Two lifting chains of a forklift mast end here, each pulling upward with 10.8 kN at rated load and 20.7 kN at the oil's relief pressure, through M16 anchor bolts 54 mm behind a lift cylinder's axis and 75 mm to each side. The part rests on and is joined to the tops of two upright 15 mm steel plates, 200 mm apart inside, which run from 30 to 68 mm behind the axis, and it also steadies the cylinder's 100 mm barrel. A hose passes 91 mm behind the axis, and ahead of it a moving carriage leaves 72 mm on the middle line but only 36 mm beyond 56 mm to each side; 150 a year.

Between the two uprights the shelf works as a short beam, bent upward by the chains. It is laser-cut from 25 mm S355, jig-drilled and welded to the uprights.

The anchor holes are 17.5 mm and lie 32.5 mm inside the uprights' middles. The weakest section is on the middle line, where 37 mm of plate is left behind the barrel. Counting only that, the stress is 10.8 kN x 32.5 mm / (37 x 25² / 6) = 91 MPa, and 175 MPa at relief pressure.

Between the uprights the nuts lie in the open, about 11 mm from the plates, so a spanner reaches them and no weld is in the way.

In front the plate becomes a ring, 126 mm outside and 102 mm inside. It leaves 1 mm round the barrel, which can be lowered through and is still steadied. The ring's 63 mm radius stays inside the 72 mm to the carriage. The rear edge ends 88 mm behind the axis, 3 mm short of the hose.

CAD program (OpenSCAD, mm):

```openscad
// Anchor shelf. x runs forward from its rear edge, with the cylinder's axis at x = 88, y = 0; z runs up from the underside, which rests on the uprights.

$fn = 192;

CLEAR_16 = 17.5;
RAIL_T = 15;
STAGE_X = [-35, -15, 5];
TIE_T = 25;
INNER_TIE_T = 20;
FREE_X = 88;
FREE_RAM_BARREL = 100;
CHAIN_R = 54;
FREE_CHAIN_Y = 75;
GUSSET_Y = 100;
GUSSET_T = 15;
SIDES = [1, -1];  // left, right

INNER_FRONT = STAGE_X[2] + RAIL_T;  // front face of the mast's 20 mm cross ties; the shelf's rear edge is flush with their backs

CORNER_R = 8;
eps = 0.01;

module plate() {
    rear = INNER_FRONT - INNER_TIE_T;
    half_width = GUSSET_Y + GUSSET_T + 8;
    offset(r = CORNER_R) offset(delta = -CORNER_R)
        polygon([
            [FREE_X, 58], [66, half_width], [rear, half_width],
            [rear, -half_width], [66, -half_width], [FREE_X, -58]
        ]);
}

module hole(d, at) {
    translate([at[0], at[1], -eps])
        cylinder(d = d, h = TIE_T + 2 * eps);
}

difference() {
    linear_extrude(TIE_T)
        union() {
            plate();
            translate([FREE_X, 0]) circle(d = FREE_RAM_BARREL + 26);
        }
    hole(FREE_RAM_BARREL + 2, [FREE_X, 0]);
    for (s = SIDES)
        hole(CLEAR_16, [FREE_X - CHAIN_R, s * FREE_CHAIN_Y]);
}
```
